At the rear of a 492 kg glass-lifting robot, a removable plate with a towing eye closes the gap between two upright frame plates. This piece, one at each side, ties that plate to the frame. The frame plates are 8 mm thick, 80 mm apart inside and 129 mm high at their rear edge. Each has two 9 mm holes, 16 mm in from that edge and 22 and 112 mm above the lower one. A 24 mm ballast bar runs across through both plates, its axis 45 mm in from the rear edge and 68 mm above the lower one. Allow for a pull of 1 kN at the eye, 42 mm below the frame plates, and keep the middle free for an M12 nut. The maker needs 300 a year.

The pull is small. The eye lies 109 mm below the middle of the four screws, so each lower one takes 250 + 1,000 × 109 / 90 / 2 = 856 N. What matters is that the tow plate comes off from outside, with no loose nuts inside the frame.

So each lug is a strip of 10 mm S355 with two M8 threads, 90 mm apart, behind the frame's holes. Ten millimetres gives M8 more than its own diameter in depth. The strip is welded to the tow plate by its rear edge, and the screws come in from the sides.

It is 30 mm deep, so the threads sit 16 mm from the welded edge and 14 from the free one. That leaves 3 mm to the ballast bar, so it can't be much deeper. At 117 mm it is shorter than the frame plates' 129 mm edge. The two front corners are rounded to 6 mm; the rear ones stay square for the weld. The outline is laser-cut, the holes are drilled and tapped in a jig, and the threads are masked for paint.

The part in FreeCAD (millimetres):

```python
"""Tow lug. y runs forward from the robot's front axle and z up from the floor: the frame plates' rear edge is at y = -1089, their lower edge at z = 400."""

import FreeCAD as App
import Part
from FreeCAD import Vector

PLATE = 10
NECK_BOTTOM = 400
NECK_TOP = 529
NECK_REAR = -1089
NECK_SCREWS = [(-1073, 512), (-1073, 422)]
TAIL_LUG_W = 30


def holes(d, *points):
    return [Part.makeCylinder(d / 2, PLATE + 2, Vector(-PLATE / 2 - 1, y, z), Vector(1, 0, 0)) for y, z in points]


lug = Part.makeBox(PLATE, TAIL_LUG_W, NECK_TOP - 4 - (NECK_BOTTOM + 8), Vector(-PLATE / 2, NECK_REAR, NECK_BOTTOM + 8))

# the two front corners, along x
corners = [
    e for e in lug.Edges
    if abs(e.CenterOfMass.x) < 1e-6 and abs(e.CenterOfMass.y - (NECK_REAR + TAIL_LUG_W)) < 1e-6
]
lug = lug.makeFillet(6, corners)

result = lug.cut(holes(8, *NECK_SCREWS))
Part.show(result)
```
